- Stiffens a robot's load deck across its rear, where the two supports stand farthest apart.
- The deck is 8 mm aluminium. It has three M4 threads in its underside, in a line across: one in the middle and one 117 to each side.
- The deck's rear supports are 343 mm apart between their nearest screws.
- Half the payload, 750 N, may press midway between them.
- Room under the deck: 286 long between the lift's links; 20 ahead of the screw line and 25 behind it; 40 down to fixed blocks when the deck is lowered.
- Dry indoor use, 300 a year.

An upright leg adds stiffness at little weight, so I use standard angle, 25 x 25 x 3 mm, in 6061-T6. It is sawn to 270 mm and drilled three times; nothing else is needed. The same metal as the deck also avoids a galvanic pair.

The flat leg lies against the deck and the other hangs 25 mm down, which leaves 15 above the blocks. The length keeps 8 mm from the links at each end. The holes lie 14.5 mm from the heel, so the upright leg stands clear of the screw heads and the angle stays inside the room ahead of the screw line.

For strength I count a 200 mm strip of deck beside it. Both have about the same second moment, 8,200 and 8,500 mm4, so the rib takes half of 750 N x 343 mm / 4. That is 32 N m, or 69 MPa at the leg's edge. The holes are 4.5 mm, plain clearance for M4.

The part in CadQuery (millimetres):

```python
"""Deck rib, drawn upside down: z = 0 lies against the deck's underside. The origin is on the middle screw's axis, and -y points ahead."""

import cadquery as cq

CLEAR = {3: 3.4, 4: 4.5, 5: 5.5, 6: 6.6, 8: 9}  # clearance holes
FIXED_Y = 157
RIB_BOLTS, RIB_L, RIB_W, RIB_T, RIB_HEEL = [(x, FIXED_Y) for x in (-117, 0, 117)], 270, 25, 3, 14.5

rib = (
    cq.Workplane("YZ")
    .polyline(
        [
            (-RIB_HEEL, 0),
            (RIB_W - RIB_HEEL, 0),
            (RIB_W - RIB_HEEL, RIB_T),
            (RIB_T - RIB_HEEL, RIB_T),
            (RIB_T - RIB_HEEL, RIB_W),
            (-RIB_HEEL, RIB_W),
        ]
    )
    .close()
    .extrude(RIB_L / 2, both=True)
    .copyWorkplane(cq.Workplane("XY", origin=(0, 0, RIB_T)))
    .pushPoints([(x, 0) for x, _ in RIB_BOLTS])
    .hole(CLEAR[4])
)

result = rib
```
